Design the base that carries a six-axis arm on a vehicle.

- Below: a faced steel pad, 180 mm across, in a cover hole of 184 mm. It has four M10 threads on a 156 mm circle at 45°, 14 mm deep, and two 6 mm dowels on the same circle at 0° and 180°, standing 6 mm proud. Cables rise through a 50 mm hole in its middle.
- Above: the first joint's spigot, 95.9 mm across, 11 mm long, bored 85 mm. Ten M4 threads point outward round it, at 18° and every 36°, 5.3 mm from its shoulder. A 2 mm dowel at 0° on a radius of 50.5 mm sets the angle. A sprung band of 106.1 mm bore hides the screws.
- Load: up to 278 Nm, bending or twisting, when a joint's clutch slips.
- Bolts must be reachable from above with the arm's first joint off.
- 60 a year, indoors.

Nearly everything here is round, so I turn it from 6061 and mill only the bolt seats.

- A cone runs from the 180 mm rim to 126 mm below the socket, with a tapering bore inside for the cables. It spreads the bending moment to the bolts.
- Bent across a diagonal, two bolts share the load: 278 / (2 x 0.078) = 1.8 kN each, little for an M10.
- Four scallops, 22 mm wide, leave seats 10 mm thick and let a 16 mm screw head and its key in from above. About 9 mm of wall remains behind each.
- The 96 mm socket has a 5 mm wall for countersunk M4 heads, which end below the band. Twisting puts 278 / (10 x 0.048) = 580 N on each screw.
- The dowel holes are 7 mm deep, so the foot sits on its face and not on the pins.

The part in OpenSCAD (millimetres):

```openscad
/* Foot. */

$fn = 96;

EDGE = 0.4;  // lead-in on turned edges
CLEAR_4 = 4.5;
CLEAR_10 = 11;
SINK = 2.24;  // ISO 10642 head, in diameters

neck = 108;
socket = 96;
spigot = 11;
hollow = 85;
screw = 4;
socket_screws = 10;
dowel_d = 2;
dowel_length = 6;
seat = neck - 2;  // under the gap band

foot_d = 180;
foot_rim = 6;
foot_shoulder = 126;
foot_h = 70;
foot_pcd = 156;
foot_seat = 10;
foot_scallop = 11;
foot_room = 124;
foot_room_h = 45;
foot_dowel_r = 78;

cone_top = foot_h - spigot;
eps = 0.01;

module ring(pcd, count, z = 0, start = 0) {
    for (k = [0 : count - 1])
        rotate([0, 0, start + 360 * k / count])
            translate([pcd / 2, 0, z])
                children();
}

// A hole down from a mouth at z = 0, countersunk to the diameter sink.
module drill(d, depth, sink = 0) {
    translate([0, 0, -depth])
        cylinder(d = d, h = depth + 1);
    if (sink > 0) {
        h = (sink - d) / 2 + 0.3;
        translate([0, 0, 0.2 - h])
            cylinder(r1 = d / 2 - 0.1, r2 = sink / 2 + 0.2, h = h);
    }
}

module foot() {
    rotate_extrude($fn = 360)
        polygon([
            // outside
            [foot_d / 2 - 1, 0],
            [foot_d / 2, 1],
            [foot_d / 2, foot_rim],
            [foot_shoulder / 2, cone_top],
            [seat / 2, cone_top],
            [seat / 2, foot_h],
            // socket bore
            [socket / 2 + EDGE, foot_h],
            [socket / 2, foot_h - EDGE],
            [socket / 2, cone_top - 0.5],
            // room
            [hollow / 2, cone_top - 0.5],
            [hollow / 2, foot_room_h],
            [foot_room / 2, 0]
        ]);
}

module scallops() {
    ring(foot_pcd, 4, foot_seat, 45)
        linear_extrude(foot_h)
            hull() {
                circle(foot_scallop);
                translate([2 * foot_scallop, 0])
                    circle(foot_scallop);
            }
}

module foot_holes() {
    // foot bolts
    ring(foot_pcd, 4, foot_seat, 45)
        drill(CLEAR_10, foot_seat + eps);

    // dowels
    ring(2 * foot_dowel_r, 2)
        rotate([180, 0, 0])
            drill(6.1, 7);

    // socket screws
    ring(seat, socket_screws, foot_h + 0.2 - spigot / 2, 180 / socket_screws)
        rotate([0, 90, 0])
            drill(CLEAR_4, (seat - socket) / 2 + 1, SINK * screw + 0.4);

    // clocking dowel
    translate([(seat + socket) / 4, 0, foot_h])
        drill(dowel_d, dowel_length / 2 + 0.5);
}

difference() {
    foot();
    scallops();
    foot_holes();
}
```
